Two blades lift empty pallets off a roller conveyor. Datums are the floor and the conveyor's middle line; the fork's mast is on the +y side.

- Pallet: 800 mm wide, underside at 380 mm. The blade starts below that and rises 200 mm, through an 85 mm gap between rollers.
- Drive chains bridge that gap from y = 468 mm. The conveyor's side stands at y = 540 mm, with its underside at 277 mm. The blade must pass under both, also when raised.
- Mast: two bearing studs, 20 mm thick, at y = 785 mm, 130 and 400 mm high. A cross beam, 80 x 30 mm, lies at the same y, from 454 to 484 mm, and joins the blades.
- The mast's base covers y = 705 to 865 mm, up to 65 mm.

Each blade lifts 1000 N, centred on the middle line. 12 a year.

The blade has to dive under the conveyor's side and come up between the rollers, so it is one deep hook, laser-cut from 12 mm S235. On edge it is stiff, and passes the 85 mm gap easily.

Its top lies at 370 mm, 10 mm under the pallet, and spans the full 800 mm. From y = 400 to 558 mm it drops to a neck between 15 and 75 mm. Raised by 200 mm, the neck stays 2 mm under the conveyor's side.

The neck is the weakest place. There 1000 N x 558 mm on 12 x 60² / 6 = 7200 mm³ gives 78 MPa, and the blade's own weight brings it to about 85. A large window takes weight out of the arm, where the section is deep.

At the mast the plate rises to 490 mm, so that the cross beam can be welded to it. It stays 20 mm over the base. Two 20.5 mm holes take the studs.

The part in build123d (millimetres):

```python
"""Fork blade, drawn flat: x is the brief's y, from the conveyor's middle line, and y is the height over the floor."""

from collections import namedtuple
from build123d import *

PLATE = 12  # the frames' plates
Tube = namedtuple("Tube", "w h wall")
Barrel = namedtuple("Barrel", "bore side length cap screws thread collar nose rod reach stud stud_pitch stud_l")  # ISO 15552
BORE_100 = Barrel(100, 112, 138, 48, 89, 10, 55, 38, 25, 51, 20, 1.5, 40)
PALLET_W = 800
ROLLER_TOP = 380
SIDE_Y = 540
SIDE_Z = 277
BUMPER = Tube(160, 65, 8)
MAGAZINE_Y = 785
MAGAZINE_STROKE = 200
BLADE_TOP = ROLLER_TOP - 10
FORK_RUNNERS_Z = (130, 400)
FORK_BEAM_T = 30
FORK_BEAM_Z = BUMPER.h + BORE_100.length + MAGAZINE_STROKE + BORE_100.reach
Z = Vector(0, 0, 1)


def grid(xs, ys):
    return [(x, y) for x in xs for y in ys]


def holes(d, points, face=Location(), depth=None):
    """Round holes at points of a face. A hole of a thread's own diameter is tapped."""
    with Locations(*[face * Pos(*p) for p in points]):
        Hole(d / 2, depth)


def outline(*corners, r=5):
    """A plate's outline with rounded corners."""
    with BuildSketch() as sketch:
        with BuildLine():
            Polyline(*corners, close=True)
        make_face()
        if r:
            fillet(sketch.vertices(), r)
    return sketch.sketch


def rise(sketch, length, start=0, mode=Mode.ADD):
    """Extrudes a sketch along +z."""
    extrude(Pos(0, 0, start) * sketch, amount=length, dir=Z, mode=mode)


def window(*corners, r=20):
    rise(outline(*corners, r=r), 60, -20, Mode.SUBTRACT)


# Reaches under the conveyor's side, and rises between two rollers
reach, neck, top = PALLET_W / 2, SIDE_Z - MAGAZINE_STROKE - 2, FORK_BEAM_Z + FORK_BEAM_T + 6
heel, back = MAGAZINE_Y - BUMPER.w / 2 - 8, MAGAZINE_Y + 44
with BuildPart() as blade:
    rise(outline((-reach, BLADE_TOP), (-reach, BLADE_TOP - 50), (120, 15), (heel, 15), (heel, 85), (back, 85), (back, top), (MAGAZINE_Y - 60, top),
                 (SIDE_Y + 18, 160), (SIDE_Y + 18, neck), (reach, neck), (reach, BLADE_TOP)), PLATE)
    window((-220, BLADE_TOP - 55), (135, 80), (335, 80), (335, BLADE_TOP - 55), r=15)
    holes(20.5, grid([MAGAZINE_Y], FORK_RUNNERS_Z))

result = blade.part
```
